This part stands on a lab bench and carries a jointed arm that tilts it with 32 N m at rest and 92 N m at drive peaks; 600 are needed a year. From the bench face (z = 0) and the waist axis, with +y to the back, it meets four M8 bench bolts at x ±78, y −62 and 94; a waist gear with its Ø98 flange on z = 133, body Ø78, eight M4 on Ø88 and a motor ending at z = 4.3; a Ø148 turntable turning at z = 158; and under that a cable tube, 20.4 wide on radius 60, which hangs to z = 103, swings 150° each way from the back and has a stop lug down to z = 134. It also takes a socket plate at y = 160 (M4 at x ±55, z 18 and 66), a battery board (M3 at x ±43, y 91 and 141), its cover (M3 at x ±55.5, y 116) and a floor plate (M4 at x ±66, y ±44). Inside the box, a cable clip (M3 at x 12.5, y 98) and three earth screws (M4 at x −27, y 98 and 110, and at x 27, y 110) sit at z = 23. The gear's grease nipple and outlet, at z = 116.2, are reached from outside through Ø8 holes, one at the back and one 30° from it towards −x. Two rubber buffers, 15 high, are glued in, one on each side of the fixed stop, and meet the tube's lug 1° past its swing.

Column, foot and connector box are one hollow shape, so I sand cast it in A356 round one core and mill the seats. At 600 a year a pattern pays, and a die does not.

The tube's 300° of swing decides the inside. The gear sits on an island, 28 mm deep, surrounded by a curved gap 23 mm wide. Only one spoke at the front, 27 mm wide at its narrowest, can join island and column. Alone it would carry all the tilting moment, so two 9 mm ribs run from it down to the foot. A curved web under the island, 7 mm thick and 30 mm deep, ties the ribs together. A lug cast on the spoke is the fixed stop for the tube.

The column is Ø150 and bored to Ø142 where the tube runs. Its top at 157.5 leaves 0.5 mm under the turntable. The foot is about 16 mm thick, spot-faced to 13.5 under the bolt heads.

The part in FreeCAD (millimetres):

```python
"""Base."""

import math
import FreeCAD as App
import Part
from FreeCAD import Vector

RANGE = {"J1": (-150, 150)}
DRAFT = 1.2
LEAN = math.tan(math.radians(DRAFT))
WALL = 5
STOCK, PRINT = 2, 16  # machining stock; length of the core prints
COLUMN_R, COLUMN_TOP = 75, 157.5
COLUMN_BORE_R, BORED_Z = 71, 102  # machined above that height, where the guide tube runs
FOOT_X, FOOT_FRONT, FOOT_H, FOOT_LUGS = 91, -77, 16, (-44, 76, 110)
FOOT_PITCH, FOOT_MIDDLE = 156, 16  # square of the four M8 bench bolts
DATUM_X, DATUM_Y = 60, -79
BOX_X, BOX_REAR, BOX_FLOOR, DECK_Z = 64, 160, 6, 82  # connector box
ISLAND_R, ISLAND_H, SPOKE_X, SPOKE_T = 48, 28, 16, 12  # seat of the waist gear inside the curved cable slot
RIB_T, RIB_FOOT = 9, (-56, 6)  # two ribs lead the arm's overturning moment from the spoke down to the foot
APRON_R, APRON_X, APRON_H = 41, 36, 30  # a curved web under the island, arched between the ribs, ties them together and spreads their load
SLOT_R = 60  # path of the guide tube
TABLE_Z = 158


def polar(r, angle):
    return r * math.cos(math.radians(angle)), r * math.sin(math.radians(angle))


def circle_of(d, count, start=0):
    return [polar(d / 2, start + 360 * k / count) for k in range(count)]


def corners_of(du, dv, u=0, v=0):
    return [(u + a * du, v + b * dv) for a, b in ((1, 1), (-1, 1), (-1, -1), (1, -1))]


def moved(spots, u, v=0):
    return [(a + u, b + v) for a, b in spots]


PITCH = {3: 0.5, 4: 0.7}
CLEAR = {8: 9}

# waist gear, size 20
GEAR_FLANGE, GEAR_SEAT_Z, GEAR_BODY = 98, 25, 78
GEAR_BOLT, GEAR_BOLTS = 4, circle_of(88, 8, 22.5)
GEAR_BEARING_Z, GEAR_BEARING_W, GEAR_CUP = 8, 13, 21.3
GEAR_RETAINER_Z = GEAR_BEARING_Z + GEAR_BEARING_W + 2
GEAR_BOSS_Z = GEAR_RETAINER_Z + 0.5
GEAR_SPLINE_Z = GEAR_BOSS_Z + GEAR_CUP
GEAR_PORT_Z = GEAR_SPLINE_Z - 3

OUTLET_TURN = -30
CLIP_SCREW = 12.5
BASE_CLIP = (0, 98, 23)
BASE_EARTHS = [(-27, 98), (-27, 110), (27, 110)]
PANEL_SCREWS = corners_of(55, 24, 0, 42)
FLOOR_PLATE_HALF, FLOOR_PLATE_R, FLOOR_PLATE_Z = 73.5, 30, 3.8
FLOOR_PLATE_SCREWS = corners_of(66, 44)
BOARD_AT, BOARD_HOLES = (0, 116), corners_of(43, 25)
BATTERY_COVER_SCREWS = [(55.5, 0), (-55.5, 0)]


def hard_stop(joint, pin_angle, r, pad, overrun):
    """A pin or lug that swings in a groove. A buffer fills each end, and the two meet pad apart, overrun degrees beyond the software limit."""
    apart = 2 * math.degrees(math.asin(pad / (2 * r)))
    low, high = sorted(pin_angle(value) for value in RANGE[joint])
    return low - overrun - apart, high + overrun + apart


J1_STOP_WIDE, J1_STOP_DEEP = 22, 18
J1_STOP_ENDS = hard_stop("J1", lambda j1: 90 + j1, r=SLOT_R, pad=15.9, overrun=1)
CABLE_SLOT_ENDS = (-66, 246)
ISLAND_Z = TABLE_Z - GEAR_SEAT_Z
LUG_Z = ISLAND_Z + J1_STOP_DEEP  # top of the waist's fixed stop, cast on the spoke
FOOT_HOLES = corners_of(FOOT_PITCH / 2, FOOT_PITCH / 2, 0, FOOT_MIDDLE)


def outline(*corners):
    """A polygon; a third number rounds that corner."""
    points = [Vector(c[0], c[1], 0) for c in corners]
    bends = []
    for k, c in enumerate(corners):
        here = points[k]
        if len(c) > 2 and c[2] > 0:
            r = c[2]
            before = (points[k - 1] - here).normalize()
            after = (points[(k + 1) % len(points)] - here).normalize()
            half = before.getAngle(after) / 2
            middle = (before + after).normalize()
            reach = r / math.tan(half)
            bends.append((here + before * reach, here + middle * (r / math.sin(half) - r), here + after * reach))
        else:
            bends.append((here, None, here))
    edges = []
    for k, (start, middle, end) in enumerate(bends):
        edges.append(Part.LineSegment(bends[k - 1][2], start).toShape())
        if middle is not None:
            edges.append(Part.Arc(start, middle, end).toShape())
    return Part.Face(Part.Wire(edges))


def window(u0, u1, v0, v1, r=0):
    return outline((u0, v0, r), (u1, v0, r), (u1, v1, r), (u0, v1, r))


def arc_slot(r, ends, width):
    start, end = ends
    up = Vector(0, 0, 1)
    return Part.Face(Part.Wire([
        Part.makeCircle(r + width / 2, Vector(0, 0, 0), up, start, end),
        Part.makeCircle(width / 2, Vector(*polar(r, end), 0), up, end, end + 180),
        Part.makeCircle(r - width / 2, Vector(0, 0, 0), up, start, end),
        Part.makeCircle(width / 2, Vector(*polar(r, start), 0), up, start + 180, start + 360),
    ]))


def prism(face, axis, start, end):
    """A face drawn in the two other axes (X: y, z; Y: x, z; Z: x, y), extruded from start to end."""
    way, turn = {
        "X": (Vector(1, 0, 0), App.Rotation(Vector(1, 1, 1), 120)),
        "Y": (Vector(0, 1, 0), App.Rotation(Vector(1, 0, 0), 90)),
        "Z": (Vector(0, 0, 1), App.Rotation()),
    }[axis]
    face.Placement = App.Placement(way * start, turn)
    return face.extrude(way * (end - start))


def lathe(profile):
    """A closed (r, z) profile revolved about Z."""
    points = [Vector(r, 0, z) for r, z in profile]
    face = Part.Face(Part.makePolygon(points + points[:1]))
    return face.revolve(Vector(0, 0, 0), Vector(0, 0, 1), 360)


def both_sides(half):
    """Corners on one side of the second axis, and their mirror image."""
    return [*half, *[(-c[0], *c[1:]) for c in half[::-1] if c[0]]]


def pad(half, low, high):
    """Outline of a raised seat that lies across the parting, drafted both ways."""
    return outline(*both_sides([(0, low - half * LEAN), (half, low, 3), (half, high, 3), (0, high + half * LEAN)]))


def base_skin():
    front, rear, back = FOOT_LUGS
    plan = [(0, FOOT_FRONT), (FOOT_X, FOOT_FRONT + FOOT_X * LEAN, 3), (FOOT_X, front, 3), (COLUMN_R + 3, front + 4, 3),
            (COLUMN_R + 3, rear - 1, 3), (FOOT_X, rear, 3), (FOOT_X, back, 3), (BOX_X - 2, back + 2)]
    fall = FOOT_X * LEAN / 2
    foot = prism(outline(*both_sides(plan)), "Z", 0, FOOT_H + 2)
    roof = outline(*both_sides([(FOOT_X, 0), (FOOT_X, FOOT_H - fall), (0, FOOT_H + fall)]))
    skin = foot.common(prism(roof, "Y", DATUM_Y, BOX_REAR))
    skin = skin.fuse(prism(pad(DATUM_X, 3.5, FOOT_H - 2), "Y", DATUM_Y, FOOT_FRONT + 4))
    skin = skin.fuse(Part.makeCylinder(COLUMN_R, COLUMN_TOP))
    return skin.fuse(prism(window(-BOX_X, BOX_X, 20, BOX_REAR, 6), "Z", 0, DECK_Z))


def island():
    """The gear's island hangs on one spoke."""
    r = 4
    centre = Vector(SPOKE_X + r, -math.sqrt((ISLAND_R + r) ** 2 - (SPOKE_X + r) ** 2), 0)
    on_spoke = centre - Vector(r, 0, 0)
    on_island = centre * (ISLAND_R / (ISLAND_R + r))
    middle = centre + (on_spoke + on_island - centre * 2).normalize() * r

    def across(p):
        return Vector(-p.x, p.y, 0)

    end = Vector(SPOKE_X, -COLUMN_R, 0)
    face = Part.Face(Part.Wire([
        Part.Arc(on_island, Vector(0, ISLAND_R, 0), across(on_island)).toShape(),
        Part.Arc(across(on_island), across(middle), across(on_spoke)).toShape(),
        Part.LineSegment(across(on_spoke), across(end)).toShape(),
        Part.LineSegment(across(end), end).toShape(),
        Part.LineSegment(end, on_spoke).toShape(),
        Part.Arc(on_spoke, middle, on_island).toShape(),
    ]))
    under = ISLAND_Z - ISLAND_H
    return prism(face, "Z", under, ISLAND_Z).cut(Part.makeCylinder(GEAR_BODY / 2 - STOCK, ISLAND_H, Vector(0, 0, under)))


def base_room():
    room = Part.makeCylinder(COLUMN_BORE_R, BORED_Z + PRINT, Vector(0, 0, -PRINT))
    room = room.fuse(Part.makeCylinder(COLUMN_BORE_R - STOCK, COLUMN_TOP + PRINT - BORED_Z, Vector(0, 0, BORED_Z)))
    room = room.fuse(prism(window(WALL - BOX_X, BOX_X - WALL, BOX_FLOOR, DECK_Z - 7, 3), "Y", 30, BOX_REAR - 8))
    room = room.fuse(prism(window(-50, 50, 12, 72, 6), "Y", BOX_REAR - 9, BOX_REAR + PRINT))
    room = room.fuse(prism(window(-37, 37, 84, 150, 6), "Z", DECK_Z - 8, DECK_Z + PRINT))
    room = room.cut(island())

    under, inner = ISLAND_Z - ISLAND_H, SPOKE_X - RIB_T
    hem = under - APRON_H
    apron = Part.makeCylinder(ISLAND_R, APRON_H, Vector(0, 0, hem)).cut(Part.makeCylinder(APRON_R, APRON_H, Vector(0, 0, hem)))
    web = prism(outline(*both_sides([(APRON_X, under), (SPOKE_X, hem)])), "Y", -COLUMN_R, 0)
    arch = Part.makeCylinder(inner, COLUMN_R, Vector(0, -COLUMN_R, hem), Vector(0, 1, 0))
    room = room.cut(apron.common(web.cut(arch)))

    for side in (1, -1):
        rib = outline((-COLUMN_R, under), (-APRON_R, under), (-APRON_R, hem), RIB_FOOT, (-COLUMN_R, RIB_FOOT[1]))
        room = room.cut(prism(rib, "X", side * inner, side * SPOKE_X))

    # drafted hollow in the spoke
    top = ISLAND_Z - SPOKE_T
    sections = []
    for z in (under, top):
        inset = (z - under) * math.tan(math.radians(3))
        section = window(0.5 - inner + inset, inner - 0.5 - inset, 1 - COLUMN_BORE_R + inset, -0.5 - ISLAND_R - inset, 4 - inset)
        sections.append(section.OuterWire.translated(Vector(0, 0, z)))
    room = room.fuse(Part.makeLoft(sections, True, True))

    lug = outline(*both_sides([(SPOKE_X, -COLUMN_R), (SPOKE_X, -68), (8.5, -62), (8.5, -GEAR_FLANGE / 2 - STOCK)]))
    room = room.cut(prism(lug, "Z", ISLAND_Z, LUG_Z + STOCK))
    for x, y in [(CLIP_SCREW, BASE_CLIP[1]), *BASE_EARTHS]:
        room = room.cut(Part.makeCylinder(6, BASE_CLIP[2] + 1.5, Vector(x, y, 0)))
    return room


def bores(level, d, depth, spots=((0, 0),)):
    """Flat-ended holes, down from a level."""
    return [Part.makeCylinder(d / 2, depth, Vector(x, y, level - depth)) for x, y in spots]


def taps(level, size, depth, spots, upward=False):
    """Blind threads with the drilling under them."""
    d = round((size - PITCH[size]) * 20) / 20
    drilled = depth + 2 * PITCH[size]
    tool = lathe([(0, 0), (size / 2, 0), (size / 2, -depth), (d / 2, -depth), (d / 2, -drilled),
                  (0, -drilled - d / 2 * math.tan(math.radians(20)))])
    if upward:
        tool = tool.rotated(Vector(0, 0, 0), Vector(1, 0, 0), 180)
    return [tool.translated(Vector(x, y, level)) for x, y in spots]


recess = FLOOR_PLATE_HALF + 0.5
seat_r = GEAR_BODY / 2
port_depth = COLUMN_R - seat_r + 1
BASE_CUTS = [
    # floor plate recess
    [prism(window(-recess, recess, -recess, recess, FLOOR_PLATE_R), "Z", 0, FLOOR_PLATE_Z)],
    # floor plate screws
    taps(FLOOR_PLATE_Z, 4, 8, FLOOR_PLATE_SCREWS, upward=True),
    # bench bolts
    bores(FOOT_H + 1, CLEAR[8], FOOT_H + 1, FOOT_HOLES),
    # bench bolt seats
    bores(FOOT_H + 1, 18, 3.5, FOOT_HOLES),
    # column mouth
    bores(COLUMN_TOP, 2 * COLUMN_BORE_R, COLUMN_TOP - LUG_Z),
    # island
    bores(LUG_Z, GEAR_FLANGE + 8, J1_STOP_DEEP),
    # stop groove
    [prism(arc_slot(SLOT_R, J1_STOP_ENDS, J1_STOP_WIDE), "Z", ISLAND_Z, LUG_Z)],
    # cable slot
    [prism(arc_slot(SLOT_R, CABLE_SLOT_ENDS, J1_STOP_WIDE), "Z", BORED_Z - 1, ISLAND_Z)],
    # waist gear seat
    [lathe([(0, 0), (seat_r + 0.5, 0), (seat_r, -0.5), (seat_r, -ISLAND_H), (0, -ISLAND_H)]).translated(Vector(0, 0, ISLAND_Z))],
    # waist gear screws
    taps(ISLAND_Z, GEAR_BOLT, 12, GEAR_BOLTS),
    # board and cover standoffs
    bores(DECK_Z, 3, 7, moved(BOARD_HOLES + BATTERY_COVER_SCREWS, *BOARD_AT)),
    # clip and earth seats
    bores(BASE_CLIP[2] + 2, 18, 2, [(CLIP_SCREW, BASE_CLIP[1]), *BASE_EARTHS]),
    # clip screw
    taps(BASE_CLIP[2], 3, 8, [(CLIP_SCREW, BASE_CLIP[1])]),
    # earth screws
    taps(BASE_CLIP[2], 4, 9, BASE_EARTHS),
    # connector plate screws
    [Part.makeCylinder(2, 8, Vector(x, BOX_REAR - 8, z), Vector(0, 1, 0)) for x, z in PANEL_SCREWS],
    # way to the grease ports
    [Part.makeCylinder(4, port_depth, Vector(0, COLUMN_R - port_depth, TABLE_Z - GEAR_PORT_Z), Vector(0, 1, 0))
     .rotated(Vector(0, 0, 0), Vector(0, 0, 1), turn) for turn in (0, -OUTLET_TURN)],
]

base = base_skin().cut(base_room())
for tools in BASE_CUTS:
    base = base.cut(tools)

refined = base.removeSplitter()
result = refined if refined.isValid() else base
Part.show(result)
```
